Please design the guard over the motor's cooling fan. Zero is the plane of its four seats, which are M4 tapped posts at ±73 by ±73 mm round the shaft axis.

The seats lie 2.5 mm inside the mouth of an eight-sided air duct, 204 wide by 182 high inside, with its corners cut 37 x 34. The fan draws air through your part from behind and throws it outward, and you turn it forward into the duct. Air mustn't escape at the duct's corners.

The fan spins from 8.5 to 38.5 mm behind zero. It is 79 mm in radius up to 24.5 mm, then slopes to 63 at its end. Stay within 60 mm of zero. No opening may be wider than 8 mm, and someone will lean on it. Wet, dusty rooms; 30,000 a year.

Polypropylene doesn't rust and moulds in one piece with its grille. The body is a dome 178 mm across and 54 deep, with a 2.5 mm wall and a 44 mm crown radius that turns the air. It clears the fan by at least 4 mm.

An eight-sided flange fills the duct's mouth with about 0.5 mm of play and closes its corners. The dome's mouth is flared to let the air out.

The grille has six rings of slots, 6 mm wide, with about 7,200 mm² open. Thin rings alone would give under a hand, so 16 spokes run behind them to 8.5 mm from the cover's outer end face, which is 6 mm behind the flat rings, joined by a small hub ring, and still end 7 mm from the fan. All slots and ribs lie along the pull, so the mould needs no slides. There is a shallow groove on each flank.

CAD program (build123d, mm):

```python
"""Fan cover."""

from build123d import *

BOTH = (-1, 1)
QUARTERS = [(i, j) for i in BOTH for j in BOTH]
CLEAR = {4: 4.5, 5: 5.5}  # ISO 273 holes
DUCT_W = 210
DUCT_H = 188
DUCT_CUT = (39, 36)
COVER_L = 54
COVER_R = 89
COVER_T = 2.5
CROWN_R = 44
SLIT_X = 12
GRILLE_R, GRILLE_RINGS, GRILLE_PITCH, GRILLE_SLOT, SPOKES, SPOKE_H = 64, 6, 8.5, 6, 16, 8.5
COVER_BOLTS = [(i * 73, j * 73) for i, j in QUARTERS]


def outline(points, plane=Plane.XY, rounds=()):
    """A polygon; rounds: (index of a corner, radius)."""
    with BuildSketch(plane) as s:
        Polygon(*points, align=None)
        for k, radius in rounds:
            fillet(s.vertices().sort_by_distance((*points[k], 0))[0], radius)
    return s.sketch


def octagon(plane, w, h, cut, inset=0, r=0):
    a, b = w / 2, h / 2
    half = [(a - cut[0], -b), (a, cut[1] - b), (a, b - cut[1]), (a - cut[0], b)]
    with BuildSketch(plane) as s:
        Polygon(*half, *[(-u, -v) for u, v in half], align=None)
        if inset:
            offset(amount=-inset, kind=Kind.INTERSECTION)
        if r:
            fillet(s.vertices(), r)
    return s.sketch


def discs(plane, d, places=((0, 0),)):
    with BuildSketch(plane) as s:
        with Locations(*places):
            Circle(d / 2)
    return s.sketch


across = Plane.YZ.offset


def duct(x, inset=0):
    return octagon(across(x), DUCT_W, DUCT_H, DUCT_CUT, inset, 6 - inset)


def dome(t):
    """The cover's half section, t under its skin."""
    return outline([(0, 0), (0, COVER_R - t), (COVER_L - t, COVER_R - 3 - t), (COVER_L - t, 0)], rounds=[(2, CROWN_R - t)])


with BuildPart() as ribs:  # deep spokes keep a hand from pushing the grille into the fan
    with BuildSketch(across(COVER_L)):
        with PolarLocations(44, SPOKES):
            Rectangle(60, 2.8)
    extrude(amount=-SPOKE_H, taper=1)
    extrude(discs(across(COVER_L), 30), -SPOKE_H, taper=1)
    extrude(discs(across(COVER_L), 24.5), -SPOKE_H, taper=-1, mode=Mode.SUBTRACT)
    revolve(dome(COVER_T / 2), Axis.X, mode=Mode.INTERSECT)
with BuildPart() as p:
    extrude(duct(0, 3.3), COVER_T, taper=2)  # closes the duct's corners
    revolve(dome(0), Axis.X)
    revolve(dome(COVER_T), Axis.X, mode=Mode.SUBTRACT)
    extrude(discs(Plane.YZ, 2 * COVER_R - 1), COVER_T, taper=45, mode=Mode.SUBTRACT)  # a flared mouth lets the air out
    with BuildSketch(across(COVER_L)):  # finger-proof grille
        for k in range(GRILLE_RINGS):
            Circle(GRILLE_R - GRILLE_PITCH * k)
            Circle(GRILLE_R - GRILLE_SLOT - GRILLE_PITCH * k, mode=Mode.SUBTRACT)
        with PolarLocations(0, SPOKES // 2, angular_range=180):
            Rectangle(2 * COVER_R, 3, mode=Mode.SUBTRACT)
    extrude(amount=-4 * COVER_T, mode=Mode.SUBTRACT)
    add(ribs.part)
    extrude(discs(Plane.YZ, CLEAR[4], COVER_BOLTS), COVER_T, mode=Mode.SUBTRACT)
    slit = [(0, 0), (0, 1.8), (8, 2.8), (14, 4.4), (22, 6.5), (22, 0)]
    for j in BOTH:
        extrude(outline([(SLIT_X + x, j * (COVER_R - deep)) for x, deep in slit]), 0.8, both=True, mode=Mode.SUBTRACT)

result = p.part
```
